One plate per gripper, 6,000 a year, hangs three suction cups and their cover on a robot's tool face, and bears about 5 N at each cup, 93 mm from the face's centre and at 0 and ±140 mm across. With x across and y toward the cups from that centre, the 63 mm face offers four M6 on a 50 circle at 45° and a 6 mm dowel at (−25, 0), and a centring plug with a 12.03 mm shank sits at (0, 0). The cover is a long beam with a mouth of 391 x 25 mm between y = 52.5 and 77.5, open 71 mm wide toward the tool face, with M4 threads at y = 67.5 and x = ±15, ±125 and ±155, and an air distributor stands on two M4 at (−59, 60) and (−45, 60).

Everything that this part holds lies in one plane, so a flat plate is enough. I cut it by laser from 5 mm 6061-T6 and anodise it. A laser can't hold a press fit, so the holes for dowel and plug are drilled and reamed, 0.03 mm under the dowel's 6 mm.

The outline is a T: a 63 mm wide head with a rounded end that follows the tool face, and a bar of 390.4 x 24.4 mm that lies in the beam's mouth with 0.3 mm to spare. Radii of 3 mm ease the inner corners, where the load from the outer cups arrives.

The outer cup's 5 N act 95 mm beyond the first distributor hole, where 19.9 mm of width is left: 475 / (19.9 × 5² / 6) = 5.7 MPa. Stiffness matters more: by itself the bar gives about 0.1 mm at the outer cup, which a soft cup won't notice.

Of the eight 4.5 mm holes, six pass the screws that clamp cups, plate and beam together, and two hold the distributor.

CAD program (build123d, mm):

```python
"""Carrier."""

import functools
import math
from build123d import *

CLEAR = {2: 2.4, 2.5: 2.9, 3: 3.4, 4: 4.5, 5: 5.5, 6: 6.6, 8: 8.5}


def on_circle(radius, degrees, z=0):
    return radius * math.cos(math.radians(degrees)), radius * math.sin(math.radians(degrees)), z


FLANGE_RADIUS = 31.5
FLANGE_CIRCLE = 25
FLANGE_PIN = 6
TOOL_TURN = -90  # the gripper is turned so far on the tool face, which puts the dowel at (-25, 0)
CUP_PITCH = 140
CUPS = (-CUP_PITCH, 0, CUP_PITCH)
BEAM_LONG = 396
BEAM_TOP = 50
BEAM_BOTTOM = 80
BEAM_SCREWS = (15, 67.5)
CARRIER_THICK = 5
DOWEL_PRESS = 0.03
CENTRING_SHANK = 12
CARRIER_INSET, CARRIER_ROUND = 2.8, 3  # it lies in the beam's mouth
MANIFOLD_X = -52
HOSE_Y = 60
MANIFOLD_SCREWS = 7


def circle_of(radius, count, start=0):
    return [on_circle(radius, start + 360 * k / count)[:2] for k in range(count)]


def rounded(corners):
    """Flat outline through (x, y, corner radius) points."""
    face = Face(Wire.make_polygon([(x, y, 0) for x, y, _ in corners]))
    for x, y, radius in corners:
        if radius:
            face = face.fillet_2d(radius, [face.vertices().sort_by_distance((x, y, 0))[0]])
    return face if face.normal_at().Z > 0 else -face


FLANGE_SCREWS = circle_of(FLANGE_CIRCLE, 4, 45)
BEAM_HOLES = [(cup + side * BEAM_SCREWS[0], BEAM_SCREWS[1]) for cup in CUPS for side in (-1, 1)]
MANIFOLD_HOLES = [(MANIFOLD_X + side * MANIFOLD_SCREWS, HOSE_Y) for side in (-1, 1)]
CARRIER_PIN = on_circle(FLANGE_CIRCLE, 90 - TOOL_TURN)[:2]


def carrier_corners():
    end, top, bottom, head = BEAM_LONG / 2 - CARRIER_INSET, BEAM_TOP + CARRIER_INSET, BEAM_BOTTOM - CARRIER_INSET, FLANGE_RADIUS
    right = [(head, -head, head - 0.5), (head, top, CARRIER_ROUND), (end, top, CARRIER_ROUND), (end, bottom, CARRIER_ROUND)]
    return right + [(-x, y, r) for x, y, r in right[::-1]]


def carrier_holes():
    return [(*CARRIER_PIN, FLANGE_PIN - DOWEL_PRESS), (0, 0, CENTRING_SHANK), *[(x, y, CLEAR[6]) for x, y in FLANGE_SCREWS], *[(x, y, CLEAR[4]) for x, y in BEAM_HOLES], *[(x, y, CLEAR[4]) for x, y in MANIFOLD_HOLES]]


def flat_plate(corners, holes, thick):
    with BuildPart() as plate:
        with BuildSketch():
            add(rounded(corners))
            for x, y, d in holes:
                with Locations((x, y)):
                    Circle(d / 2, mode=Mode.SUBTRACT)
        extrude(amount=thick)
    return plate.part


@functools.cache
def make_carrier():
    return flat_plate(carrier_corners(), carrier_holes(), CARRIER_THICK)


result = make_carrier()
```
